At each end of a spraying quadcopter, an upright member closes the frame between two plates 100 mm apart and takes the carrying handle.

Datum: centre of its outer face, Z up.

- Plates above and below: M4 screws at −75, 0 and 75 mm across, 9 mm inside the outer face. The threads must be in this part.
- Handle: two M6 screws from outside, 80 mm to each side and 28 mm up. Its round feet, 21 mm across, press on the outer face.
- Lifting puts 260 N upward on the handle, 70 mm outside that face.
- A battery well stands 33 mm behind the outer face, so nuts can't be reached once it is in.
- Spray mist; 2,400 a year.

The handle sets the section. Its 260 N at 70 mm twists the outer wall with 18 N·m, brought in at two small feet. On a plain thin web that would act locally.

So the extruded 6063-T6 channel, 15 by 100 mm, has a rib along its web at the handle's height. The rib is 20 mm high and 8 mm thick with the web. It spreads the moment along the whole 190 mm, and gives the M6 screws 8 mm of thread with no nuts behind. Even if the 2 mm web beside it took all the moment on one side, it would see 18,200 / (190 × 2² / 6) = 144 MPa, under yield but with little left for a violent jerk.

The 4 mm flanges hold the M4 threads. Since the rib runs the full length, sawing and one drilling jig finish the part.

CAD program (CadQuery, mm):

```python
"""End rail."""

import cadquery as cq

ARM_Z = 722
SOCKET_H = 100
RAIL_LENGTH, RAIL_W, RAIL_FLANGE, RAIL_SCREW_X, RAIL_SCREW_Y = 190, 15, 4, (-75, 0, 75), 9
END_RAIL_WEB, END_RIB_T, END_RIB_H = 2, 8, 20
HANDLE_Z = 750
HANDLE_Y = 80


def end_rail_section():
    """Its rib takes the handle's screws, and spreads their load along the web."""
    top, inside = SOCKET_H / 2, SOCKET_H / 2 - RAIL_FLANGE
    rib_z = HANDLE_Z - ARM_Z
    return [
        (0, -top),
        (RAIL_W, -top),
        (RAIL_W, -inside),
        (END_RAIL_WEB, -inside),
        (END_RAIL_WEB, rib_z - END_RIB_H / 2),
        (END_RIB_T, rib_z - END_RIB_H / 2),
        (END_RIB_T, rib_z + END_RIB_H / 2),
        (END_RAIL_WEB, rib_z + END_RIB_H / 2),
        (END_RAIL_WEB, inside),
        (RAIL_W, inside),
        (RAIL_W, top),
        (0, top),
    ]


section = end_rail_section()

# The corners inside the channel and those of the rib are rounded
part = (
    cq.Workplane("YZ")
    .polyline(section)
    .close()
    .extrude(RAIL_LENGTH / 2, both=True)
    .edges("|X")
    .edges(
        cq.selectors.BoxSelector(
            (-RAIL_LENGTH, END_RAIL_WEB - 1, -SOCKET_H / 2 + 1),
            (RAIL_LENGTH, END_RIB_T + 1, SOCKET_H / 2 - 1),
        )
    )
    .fillet(2)
)

# M4 screws through the flanges
for z in (-SOCKET_H / 2, SOCKET_H / 2 - RAIL_FLANGE):
    rail_taps = (
        cq.Workplane("XY", origin=(0, 0, z))
        .pushPoints([(x, RAIL_SCREW_Y) for x in RAIL_SCREW_X])
        .circle(4 / 2)
        .extrude(RAIL_FLANGE)
    )
    part = part.cut(rail_taps)

# M6 screws of the handle, through the rib
handle_taps = (
    cq.Workplane("XZ")
    .pushPoints([(x, HANDLE_Z - ARM_Z) for x in (-HANDLE_Y, HANDLE_Y)])
    .circle(6 / 2)
    .extrude(-END_RIB_T)
)

result = part.cut(handle_taps)
```
